On each side of a small tracked robot, one upright member holds the gearmotor, the road wheel and the idler, and hangs from the deck by two brackets with legs 16 mm wide. Taking the gearmotor's centre as datum, x forward and y up in mm, the gearbox has a 10 mm boss at (0, −7) and three M3 threads on a 26 mm circle, one of them straight up; the M4 road wheel axle is at (61.5, −6), the M4 idler axle at (134.9, −6) with enough adjustment to take up one 7.6 mm track link, and the M4 bracket screws at (25, 8.5) and (100, 8.5). The floor is 34.5 below and needs 12 of clearance, the deck's underside is 24 above, and sprocket, road wheel and idler each push up with 30 N, 33 mm outboard of the gearbox's face; 4,000 a year, used indoors.

All the interfaces lie in one plane, so a flat laser-cut plate does the job. Every hole goes straight through, and the same blank turned over serves the other side.

The overhung wheels bend it. Three loads of 30 N at 33 mm make 2,970 N mm, and the front bracket seat takes 54 % of it, 1,600 N mm. If only a strip as wide as the 16 mm bracket leg bends, less its 4.5 mm hole, 2 mm sheet sees 1,600 / (11.5 × 2² / 6) = 209 MPa. 6061-T6 yields at about 240.

The plate is 164 × 36 mm, centred in height on the motor. Its lower edge is 16.5 mm above the floor and its top edge 6 mm under the deck.

A 10.3 mm hole locates the gearbox by its boss, so the three 3.4 mm screw holes only have to clamp it and keep it from turning. The idler sits in a slot with 4 mm of travel: the track passes round the idler, so its path changes by 8 mm, just over one link.

The model, in OpenSCAD:

```openscad
// Side plate. Flat, with the motor's axis at the origin; one blank serves both sides.

$fn = 96;

PLATE_T = 2;
PLATE_CORNER_R = 1;
DECK_TOP = 60.5;
SIDE_L = 164;
SIDE_H = 36;
SIDE_REAR_X = -85.5;
M3_CLEAR = 3.4;
M4_CLEAR = 4.5;
AXLE_HOLE_D = 4.3;
BOSS_HOLE_D = 10.3;
IDLER_TRAVEL = 4;  // sets the track's slack over a whole link; a 12 mm washer on each face of the plate bridges the slot
BRACKET_XS = [-40.5, 34.5];
BRACKET_HOLE = 15.5;
BRACKET_TOP = DECK_TOP - PLATE_T;
SIDE_SCREW_Z = BRACKET_TOP - BRACKET_HOLE;
PITCH = 7.6;
KNUCKLE_R = 1.6;
CLEAT_H = 3.4;
WHEEL_R = 23.5;
TEETH = 20;
SEAT_PLAY = 0.2;
PITCH_R = PITCH / 2 / sin(180 / TEETH);
ROOT_R = PITCH_R - KNUCKLE_R - SEAT_PLAY;
RUN_TOP = CLEAT_H + KNUCKLE_R;
SPROCKET_X = -65.5;
ROAD_WHEEL_X = -4;
IDLER_X = 69.4;
SPROCKET_Z = RUN_TOP + ROOT_R;
WHEEL_Z = RUN_TOP + WHEEL_R;
SHAFT_OFFSET = 7;
MOTOR_Z = SPROCKET_Z + SHAFT_OFFSET;
POSTS = 3;
POST_CIRCLE_R = 13;

function polar(radius, angle) = [radius * cos(angle), radius * sin(angle)];

POST_PLACES = [for (k = [0 : POSTS - 1]) polar(POST_CIRCLE_R, 90 + k * 360 / POSTS)];

module rounded_rectangle(length, height, r) {
    offset(r = r)
        square([length - 2 * r, height - 2 * r], center = true);
}

module slot(travel, d) {
    hull()
        for (x = [-travel / 2, travel / 2])
            translate([x, 0])
                circle(d = d);
}

linear_extrude(height = PLATE_T)
    difference() {
        translate([SIDE_REAR_X + SIDE_L / 2 - SPROCKET_X, 0])
            rounded_rectangle(SIDE_L, SIDE_H, PLATE_CORNER_R);

        translate([IDLER_X - SPROCKET_X, WHEEL_Z - MOTOR_Z])
            slot(IDLER_TRAVEL, AXLE_HOLE_D);

        translate([0, -SHAFT_OFFSET])
            circle(d = BOSS_HOLE_D);  // locates the gearbox

        for (place = POST_PLACES)
            translate(place)
                circle(d = M3_CLEAR);

        for (x = BRACKET_XS)
            translate([x - SPROCKET_X, SIDE_SCREW_Z - MOTOR_Z])
                circle(d = M4_CLEAR);

        translate([ROAD_WHEEL_X - SPROCKET_X, WHEEL_Z - MOTOR_Z])
            circle(d = AXLE_HOLE_D);
    }
```
